Forty-two magnets of alternating polarity line the inside of this turning ring in a drone motor. Measure down from the face where it meets the rotor cap.

- Cap: 85.34 mm register, 2.5 mm long, bonded, its last 0.8 mm cut into fingers that stand between the magnets; its seating face extends to 88 mm diameter
- Magnets: 5 mm wide, outer faces on an 85.36 mm diameter, from 1.7 to 11.7 mm down, about 1 T in the air gap
- The ring must carry the flux from each magnet to its neighbours
- Fixed metal begins 13.0 mm down
- Leave a place for balancing paste beyond the magnets
- Motor limit 100 mm across; keep mass low
- 4,440 rpm, 3 N m, outdoors in spray mist
- 1,500 a year

Flux rules out aluminium, so the ring is S235 steel. Half of each magnet's flux turns either way: 2.5 mm × 1 T through a 1.3 mm wall is 1.9 T. It falls to 1.5 T if the flux spreads over the ring's full height. That is close to saturation, and a thicker wall would add mass at the rim.

The 85.4 mm bore suits both the cap's register and the magnets' glue. The outside is 88 mm, flush with the cap. A height of 12.5 mm leaves 0.5 mm to the fixed metal and 0.6 mm of straight bore past the magnets for balancing paste.

Starting from tube saves boring out a solid bar. Bore and outside are turned in one chucking, so the wall is even and little balancing is needed. Black paint protects the outside from the mist. The bore and the face toward the cap are masked: the register has only 0.03 mm all round for glue and the magnets 0.02 mm, which paint would fill, and the glue would then hold on paint instead of steel. Once the magnets are in, a thin coat of epoxy seals the steel left bare between and beyond them.

The part in build123d (millimetres):

```python
"""Magnet ring. z = 0 is the end away from the cap; the cap's face is at z = 12.5."""

from build123d import *

MOTOR_D = 88
STATOR_D = 81
CAP_RIM_Z = 21.5
RING_Z = 9
RING_H = CAP_RIM_Z - RING_Z
AIR_GAP = 0.4
MAGNET_T = 1.8
MAGNET_BORE = STATOR_D + 2 * AIR_GAP
RING_BORE = MAGNET_BORE + 2 * MAGNET_T
RING_EDGE = 0.2

with BuildPart() as ring:
    with BuildSketch():
        Circle(MOTOR_D / 2)
        Circle(RING_BORE / 2, mode=Mode.SUBTRACT)
    extrude(amount=RING_H)
    chamfer(ring.edges().filter_by(GeomType.CIRCLE), RING_EDGE)

result = ring.part
```
